- This is the output of an arm joint: it joins the reducer to the next link and passes 140 N m, 200 N m at peak.
- Datum: z along the joint axis; the next link's face is at z = -71.
- Reducer: turning face at z = -59, centring bore 66, sixteen M4 threads on a 75 circle.
- Next link: recess 106.15 across and 4 deep. Ten M5 bolts on a 94 circle already stand in it, with 9 mm washers under their heads. Two opposite keys, 5 wide, are pushed in from the side when the joint is in its final position, before the bolts are tightened. They lie at 80° and 260° about z, where a bolt stands at 90°; they start at radius 46 and reach 4 mm up from the face.
- The joint's housing ends at z = -59.5; an open spanner must reach the bolts from the side.
- Inside: shaft seal 30 x 4 from z = -61.8; bearing ring 23 x 4 from z = -65.8; below them an encoder ring, 29.9 x 21 x 1.5, and its 28 mm reader.
- 150 a year.

The bolts are in place before the joint arrives, so the flange hangs on them. Ten keyholes have 9.6 mm round ends that pass the washers. A 14° turn brings the heads over 5.5 mm slots. The plate is 6 mm thick, which leaves 5.5 mm to the housing for the spanner.

Two keyways lock the turn. At 200 N m each key pushes with about 2 kN on 4 x 7 mm of flange, or 72 MPa. 6061-T6 would bear that, but the bolts press harder: tightened to 8 N m, each pulls with about 8 kN, and the slot leaves 29 mm² of flange under its washer. That is 280 MPa, about where 6061-T6 yields. I therefore use 7075-T6, turned in one clamping for the bores that must run true, then milled.

An 84 mm hub reaches back to the reducer, with a 65.95 mm pilot. The M4 heads sink 4.2 mm, just under the output face. The bore steps from seal to bearing to a 1 mm lip; below the lip, a 30 mm recess holds the encoder.

The part in CadQuery (millimetres):

```python
"""Large flange."""

from math import cos, radians, sin
import cadquery as cq

CLEAR = {4: 4.5, 5: 5.5}
SNUG = 0.01
PLAY = 0.05
BEARINGS = {6703: (17, 19, 23, 4)}  # bore, inner ring, outside, width
LEAD_IN = 0.4
OUTPUT_RING = (30, 21, 1.5)
FLANGE_LIP = 1

out, branch, flange, plate, hub = 71, 112, 106, 6, 84
bolt, bolts, bolt_pcd, keyhole, twist = 5, 10, 94, 9.6, 14
key, key_angle = (5, 10), 80
spline_screw, spline_screws, spline_pcd = 4, 16, 75
inner_seal = (22, 30, 4)
tube_bearing = 6703


def polar(r, angle):
    return r * cos(radians(angle)), r * sin(radians(angle))


face, seat, seal = -out, -59, inner_seal[1] / 2
pilot, top = (66 - PLAY) / 2, seat + 1.2
inner_seal_z = top - inner_seal[2]
# Of the cable tube: in the flange, under the seal.
front_bearing_z = inner_seal_z - BEARINGS[tube_bearing][3]
race, stop = (BEARINGS[tube_bearing][2] - SNUG) / 2, front_bearing_z
lip, recess = OUTPUT_RING[1] / 2, OUTPUT_RING[0] / 2

# A half section about z
section = [
    (flange / 2 - 0.5, face),
    (flange / 2, face + 0.5),
    (flange / 2, face + plate - 0.3),
    (flange / 2 - 0.3, face + plate),
    (hub / 2, face + plate),
    (hub / 2, seat),
    (pilot, seat),
    (pilot, top - 0.3),
    (pilot - 0.3, top),
    (seal + LEAD_IN, top),
    (seal, top - LEAD_IN),
    (seal, inner_seal_z),
    (race + 0.3, inner_seal_z),
    (race, inner_seal_z - 0.3),
    (race, stop),
    (lip, stop),
    (lip, stop - FLANGE_LIP),
    (recess, stop - FLANGE_LIP),
    (recess, face + 0.3),
    (recess + 0.3, face),
]
body = cq.Workplane("XZ").polyline(section).close().revolve(360, (0, 0, 0), (0, 1, 0))

# Holes for cap screws
body = (
    body.copyWorkplane(cq.Workplane(cq.Plane((0, 0, face), (1, 0, 0), (0, 0, -1))))
    .polarArray(spline_pcd / 2, 0, 360, spline_screws)
    .cboreHole(CLEAR[spline_screw], 7.5, spline_screw + 0.2)
)

# Keyholes
r, half = bolt_pcd / 2, CLEAR[bolt] / 2
slot = (
    cq.Workplane("XY", origin=(0, 0, face))
    .moveTo(r - half, 0)
    .threePointArc((r, -half), (r + half, 0))
    .threePointArc(polar(r + half, twist / 2), polar(r + half, twist))
    .lineTo(*polar(r - half, twist))
    .threePointArc(polar(r - half, twist / 2), (r - half, 0))
    .close()
    .extrude(plate)
)
head = cq.Workplane("XY", origin=(0, 0, face)).center(*polar(r, twist)).circle(keyhole / 2).extrude(plate)
tool = slot.union(head)
for k in range(bolts):
    body = body.cut(tool.rotate((0, 0, 0), (0, 0, 1), 360 * (k + 0.5) / bolts))

# The two keys that clock a coupling and lock it against turning back
inner, half_key = branch / 2 - key[1], (key[0] + PLAY) / 2
key_way = (
    cq.Workplane("XY", origin=(0, 0, face - 1))
    .moveTo(inner, half_key)
    .threePointArc((inner - half_key, 0), (inner, -half_key))
    .lineTo(inner + 20, -half_key)
    .lineTo(inner + 20, half_key)
    .close()
    .extrude(plate + 1)
)
for turn in (0, 180):
    body = body.cut(key_way.rotate((0, 0, 0), (0, 0, 1), key_angle + turn))

result = body
```
